On a hand-led trolley this part joins the hinged handle to the steered front fork. All heights are from the hinge axis. Two 6004 bearings (20 mm bore, inner ring 27 mm outside) guide it about a vertical axis; the upper one's top face is 22 mm below, and their centres are 28 mm apart. The fork's crown begins 63 mm below, with a 13 mm hexagonal hole 9 mm deep and an M8 screw from underneath that must also clamp the bearings' inner rings, with a 16 mm spacer between them and a 1 mm shim between the lower one and the crown. The handle's foot, 20 mm wide, swings between two friction linings and two thrust plates, 25 mm over all; each plate has a 13 mm hexagonal hub 4.5 mm long that must slide but not turn. At both ends of a 90 degree swing a flat on the foot, 12.5 mm from the axis, must land here. Leaning on the parked handle puts 68.5 N m on it. Make 20 a year.

The 68.5 N m enters at the hinge and leaves through the bearings, so I make clevis and steering shaft one piece and have no joint in between. The 20 mm journal then sees 87 MPa nominal, which is comfortable in 7075.

A shoulder of 26.5 mm rests on the upper inner ring and clears the rest of the bearing. The journal stops 0.3 mm above the crown, so the M8 screw clamps the rings and not the shaft's end. A short hexagon below it turns the fork.

The cheeks stand 25.5 mm apart, which leaves the friction stack 0.5 mm of play. A hexagon of 13 mm through both lets the thrust plates slide without turning, and one pass of a broach cuts the pair.

The floor between the cheeks lies 12.5 mm below the axis and is the stop. Its middle 19 mm is relieved by 1 mm, so the foot lands well out from the hinge. At about 15 mm the force is 4.6 kN; closer in it would be higher.

The model, in CadQuery:

```python
"""Clevis. Clevis and steering shaft in one. Origin: the hinge. The stem's foot lands on the two pads either side of the relief."""

import math
import cadquery as cq

HINGE_Z = 149
PITCH = {3: 0.5, 4: 0.7, 5: 0.8, 6: 1, 8: 1.25}
CORE = {3: 2.5, 4: 3.3, 5: 4.2, 6: 5, 8: 6.8}
LEAD = 0.4  # lead-in of bores and shaft ends
STEER_BEARING = (20, 27, 42, 12)  # 6004, static rating 5 kN: a lean of 200 N on the parked handle puts 2.45 kN on each
HEAD_Z = 87
HEAD_H = 40
SHIM_T = 1
CROWN_Z = HEAD_Z - SHIM_T
SHAFT_SHOULDER, SHAFT_ROOT_R, SHAFT_DRAW, SHAFT_HEX_L = 26.5, 0.5, 0.3, 4.5  # the journal stops just short of the crown
FORK_SCREW, FORK_SCREW_L, FORK_SCREW_MOUTH = 8, 25, 10.2  # the mouth stays clear of the screw's head
HEXAGON, HEXAGON_PLAY = 13, 0.08  # one broach cuts the crown and the clevis's cheeks
CLEVIS_W, CLEVIS_FRONT, CLEVIS_BACK, CLEVIS_EYE = 40, -18, 21, 13
CLEVIS_RELIEF, CLEVIS_RELIEF_R = 19, 4.5
CLEVIS_BASE = HEAD_Z + HEAD_H + SHIM_T - HINGE_Z
FOOT_EYE = 12.5
FOOT_W = 20
LINING, HINGE_PLAY = (8.2, 24, 1), 0.5
THRUST_T = 1.5
LINING_FACE = FOOT_W / 2 + LINING[2]
CHEEK = LINING_FACE + THRUST_T  # the far cheek's inner face
CLEVIS_GAP = 2 * CHEEK + HINGE_PLAY


def polar(radius, angle):
    return radius * math.cos(math.radians(angle)), radius * math.sin(math.radians(angle))


def tangent(point, centre, radius, side):
    """Where a line from the point touches the circle."""
    dx, dy = point[0] - centre[0], point[1] - centre[1]
    x, y = polar(radius, math.degrees(math.atan2(dy, dx) + side * math.acos(radius / math.hypot(dx, dy))))
    return centre[0] + x, centre[1] + y


SHAFT_TOP, SHAFT_END = CLEVIS_BASE - SHIM_T, CROWN_Z - SHAFT_HEX_L - HINGE_Z  # from the hinge
JOURNAL_END = CROWN_Z + SHAFT_DRAW - HINGE_Z

pads, relief, journal = -FOOT_EYE, -FOOT_EYE - 1, STEER_BEARING[0]

clevis = (
    cq.Workplane("XZ")
    .moveTo(CLEVIS_FRONT, CLEVIS_BASE)
    .lineTo(CLEVIS_BACK, CLEVIS_BASE)
    .lineTo(CLEVIS_BACK, pads)
    .lineTo(*tangent((CLEVIS_BACK, pads), (0, 0), CLEVIS_EYE, 1))
    .threePointArc((0, CLEVIS_EYE), tangent((CLEVIS_FRONT, pads), (0, 0), CLEVIS_EYE, -1))
    .lineTo(CLEVIS_FRONT, pads)
    .close()
    .extrude(CLEVIS_W / 2, both=True)
)
broach = (
    cq.Workplane("XZ")
    .polygon(6, HEXAGON, circumscribed=True)
    .extrude(CLEVIS_W, both=True)
)
gap = cq.Workplane("XY", origin=(0, -HINGE_PLAY / 2, pads)).box(
    2 * CLEVIS_W, CLEVIS_GAP, CLEVIS_W, centered=(True, True, False)
)
pocket = (
    cq.Workplane("XY", origin=(0, -HINGE_PLAY / 2, relief))
    .box(CLEVIS_RELIEF, CLEVIS_GAP, 1, centered=(True, True, False))
    .edges("|Z")
    .fillet(CLEVIS_RELIEF_R)
)
clevis = clevis.cut(broach).cut(gap).cut(pocket)

shaft = (
    cq.Workplane("XZ")
    .moveTo(0, JOURNAL_END)
    .lineTo(journal / 2 - LEAD, JOURNAL_END)
    .lineTo(journal / 2, JOURNAL_END + LEAD)
    .lineTo(journal / 2, SHAFT_TOP - SHAFT_ROOT_R)
    .tangentArcPoint((journal / 2 + SHAFT_ROOT_R, SHAFT_TOP), relative=False)
    .lineTo(SHAFT_SHOULDER / 2, SHAFT_TOP)
    .lineTo(SHAFT_SHOULDER / 2, CLEVIS_BASE)
    .lineTo(0, CLEVIS_BASE)
    .close()
    .revolve(360, (0, 0), (0, 1))
)
hexagon = (
    cq.Workplane("XY", origin=(0, 0, SHAFT_END))
    .polygon(6, (HEXAGON - HEXAGON_PLAY) / math.cos(math.radians(30)))
    .extrude(JOURNAL_END - SHAFT_END)
)
clevis = clevis.union(shaft).union(hexagon)

# a blind tapped hole, drilled three pitches deeper than its thread
thread = FORK_SCREW_L - 1.5
clevis = (
    clevis.faces("<Z")
    .workplane(origin=(0, 0, SHAFT_END))
    .cskHole(FORK_SCREW, FORK_SCREW_MOUTH, 90, thread)
    .faces("<Z")
    .workplane(origin=(0, 0, SHAFT_END))
    .hole(CORE[FORK_SCREW], thread + 3 * PITCH[FORK_SCREW])
)

result = clevis
```
